This lid closes the battery window at the back of a robot's base and carries the battery pack, so that both come out together. Take the window's centre as zero. The window is 34 mm wide and 46 mm high, in a 5 mm steel panel. The panel has four M4 threads at ±21 mm across and ±29 mm up. The pack hangs inside on the lid. It weighs 36 g, is 30 × 43 mm in section, and has two M3 threads 6 mm deep at ±17 mm on the vertical centre line. Neighbouring fittings leave a field 70 mm wide and 78 mm high. Grinding dust must stay out. We build 1,500 robots a year.

The pack weighs almost nothing, so the lid is sized by its screws and its lap over the window. A flat steel blank of 54 × 70 mm overlaps the opening by 10 mm at the sides and 12 mm above and below. It leaves 3.75 mm of metal outside the 4.5 mm screw holes. Two 3.4 mm holes on the centre line take the pack's screws from outside. At 2 mm thick, an M3 × 6 screw reaches 4 mm into the pack and can't bottom in its 6 mm thread. Laser cutting makes outline and holes in one pass from DC01 sheet. The corners are rounded to 4 mm. Laid dry, sheet and panel would let fine dust through, so the lid goes on with a thin film of liquid gasket over the whole lap, round the screw holes too. The pack's two holes lie inside the window, where the lap can't seal them, so a little gasket also goes under all six screw heads. The film is renewed whenever the lid comes off.

The part in CadQuery (millimetres):

```python
"""Battery lid, drawn flat: x across, y up, outer face on z = 0.

The origin lies on the base's centre line, level with its sole; the window's centre is at BATTERY_AT.
"""

import math
import cadquery as cq

CLEAR = {3: 3.4, 4: 4.5, 5: 5.5, 6: 6.6, 8: 9, 10: 11, 12: 13.5, 16: 18}
CENTRE = (0, 0)


def polar(r, angle, at=CENTRE):
    return at[0] + r * math.cos(math.radians(angle)), at[1] + r * math.sin(math.radians(angle))


def ring(pcd, count, at=CENTRE, start=0):
    return [polar(pcd / 2, start + 360 * k / count, at) for k in range(count)]


def grid(du, dv, at=CENTRE):
    return [(at[0] + a * du / 2, at[1] + b * dv / 2) for a, b in ((-1, -1), (1, -1), (1, 1), (-1, 1))]


SHEET_T = 2
BATTERY_AT = (-110, 58)
BATTERY_LID = (54, 70)
BATTERY_PITCH = 34
BATTERY_LID_SCREWS, BATTERY_SCREWS = grid(42, 58, BATTERY_AT), ring(BATTERY_PITCH, 2, BATTERY_AT, 90)

lid = (
    cq.Workplane("XY")
    .center(*BATTERY_AT)
    .rect(*BATTERY_LID)
    .extrude(SHEET_T)
    .edges("|Z")
    .fillet(4)
)
lid_screws = cq.Workplane("XY").pushPoints(BATTERY_LID_SCREWS).circle(CLEAR[4] / 2).extrude(SHEET_T)
battery_screws = cq.Workplane("XY").pushPoints(BATTERY_SCREWS).circle(CLEAR[3] / 2).extrude(SHEET_T)

result = lid.cut(lid_screws).cut(battery_screws)
```
